The smaller of our sprue grippers needs a soft grip face on each jaw, 3,000 a year in all. Each jaw ends in a flat plate 20 mm long, 15.5 mm wide and 3 mm thick, with four holes 9 mm apart along its length and 7 mm across, centred 10.3 mm from its upper end. From the grip side each hole is 4 mm for 1.5 mm, then 5.2 mm to the back.

Open, the two plates face each other 35 mm apart, and at least 25 mm between the pads must be free. Closed, the plates lean 30° each and their lower ends come within 3.6 mm of each other, so a pad much over 2 mm thick would make the tips collide.

The sprue weighs up to 0.3 kg, hangs along the plate's length and may be at 120 °C. Grip is at most about 16 N at the pad's centre. Fitting and removal are by hand.

Little thickness is allowed, so the pad is a flat sheet of silicone, 19 x 15.5 x 1.8 mm, with its grip in fine ribs and not in deep teeth. There are 21 ribs at 0.7 mm pitch, each 10.5 mm long and 0.25 mm high. They run across the pad, square to the way a hanging sprue would slip. Over the ribs it is 2.05 mm thick, which leaves 30.9 mm between open pads.

Compression moulding forms the sheet, the ribs and four studs in one piece. The ribs taper, so they release from the mould, and the headed studs are soft enough to strip out of it.

Each stud has a 4 mm neck and a 5 mm head that snaps through the plate and opens in the wider part of the hole. At 3 mm long it ends flush with the plate's back. The corners and the edges round the grip face have a 0.4 mm radius.

The model, in CadQuery:

```python
"""Pad 30, lying flat: the back is on z = 0, the grip face looks up and the length runs along X.

The origin is midway between the four studs, which sits 10.3 mm from the upper end of the jaw's plate.
"""

import cadquery as cq

TIP_R = 0.4
PLATE_T = 3
STUD_D = 4
STUD_NECK_L = 1.5
STUD_HEAD_D = 5
STUD_LEAD = 0.6
B_PLATE_W = 15.5
B_STUD_PITCH_Y = 7
B_STUD_PITCH_Z = 9
B_PAD_L = 19
B_PAD_T = 1.8
B_RIBS = 21
B_RIB_PITCH = 0.7
B_RIB_L = 10.5
B_RIB_W = 0.6
B_RIB_H = 0.25
B_RIB_TAPER = 35


def stud(length):
    """A headed stud that snaps through the jaw plate; its tip is the lead-in."""
    neck = cq.Workplane("XY").circle(STUD_D / 2).extrude(-STUD_NECK_L)
    head = (
        cq.Workplane("XY", origin=(0, 0, -STUD_NECK_L))
        .circle(STUD_HEAD_D / 2)
        .extrude(-(length - STUD_NECK_L))
        .edges("<Z")
        .fillet(STUD_LEAD)
    )
    return neck.union(head)


ribs = (
    cq.Workplane("XY", origin=(0, 0, B_PAD_T))
    .rarray(B_RIB_PITCH, 1, B_RIBS, 1)
    .rect(B_RIB_W, B_RIB_L)
    .extrude(B_RIB_H, taper=B_RIB_TAPER)
)
peg = stud(PLATE_T).val()
studs = (
    cq.Workplane("XY")
    .rarray(B_STUD_PITCH_Z, B_STUD_PITCH_Y, 2, 2)
    .eachpoint(lambda loc: peg.moved(loc))
)
pad = (
    cq.Workplane("XY")
    .box(B_PAD_L, B_PLATE_W, B_PAD_T, centered=(True, True, False))
    .edges("|Z or >Z")
    .fillet(TIP_R)
    .union(ribs)
    .union(studs)
)

result = pad
```
